- Closes the groove of a robot's swivel stop from above. A steel block slides in that groove, and must neither lift out nor collect spatter.
- Datum: middle of the box's flat top face, which is 55 mm toward the swivel axis, narrowing at the front to 53 mm at its ends, by 179 mm across.
- Threads: four M4, at ±20 mm toward the axis and ±82 mm across.
- Groove: 136 mm long, from 8 mm behind the datum to 27 mm in front, open at the front. The block's top runs 0.4 mm below the face; its nose stands out through the open front, to 40.5 mm from the datum, where the lug below pushes it.
- A lug on the turning part sweeps past 30 mm in front of the datum, at this height.
- Only light upward rubbing; a struck stop is opened for repair.
- 1,500 robots a year, one each.

The sweeping lug decides the front edge. A flat plate of 54 × 178 mm ends 27 mm from the datum and leaves the lug about 3 mm, while it still covers the groove. Near the ends, where the face narrows, its front edge overhangs by about 1 mm.

Nothing pushes hard from below, so 2 mm DC01 sheet is enough to keep the block down. Steel also bears hot spatter. The lid is laser-cut and powder coated, with no bend: a turned-down front lip would stand in the way of the block's nose.

Four 4.5 mm holes take M4 screws on the solid ends of the box, beyond the groove. A fitter lifts the lid with one key to renew the stop. The corners have 3 mm radii.

The part in build123d (millimetres):

```python
"""Stop lid."""

from build123d import *

def facing(across, normal):
    return lambda x=0, y=0, z=0, turn=0: Location(Plane((x, y, z), across, normal)) * Rot(0, 0, turn)


up = facing((1, 0, 0), (0, 0, 1))


def grid(seat, xs, ys):
    return [seat * Pos(x, y) for x in xs for y in ys]


CLEAR = {3: 3.4, 4: 4.5, 5: 5.5, 6: 6.6, 8: 9, 10: 11, 12: 13.5, 16: 18}
BOX_X = -305
BOX_FRONT = -250
BOX_HALF = 90
COVER_SHEET = 2
STOP_LID_HOLES = grid(up(), (-20, 20), (-82, 82))


def rod(d, start, end, seat=Pos()):
    return seat * Solid.make_cylinder(d / 2, end - start, Plane.XY.offset(start))


def pierce(seats, d, start, end):
    """Plain through holes."""
    add([rod(d, start, end, s) for s in seats], mode=Mode.SUBTRACT)


with BuildPart() as lid:
    with BuildSketch():
        RectangleRounded(BOX_FRONT - BOX_X - 1, 2 * BOX_HALF - 2, 3)
    extrude(amount=COVER_SHEET)
    pierce(STOP_LID_HOLES, CLEAR[4], -1, 4)

result = lid.part
```
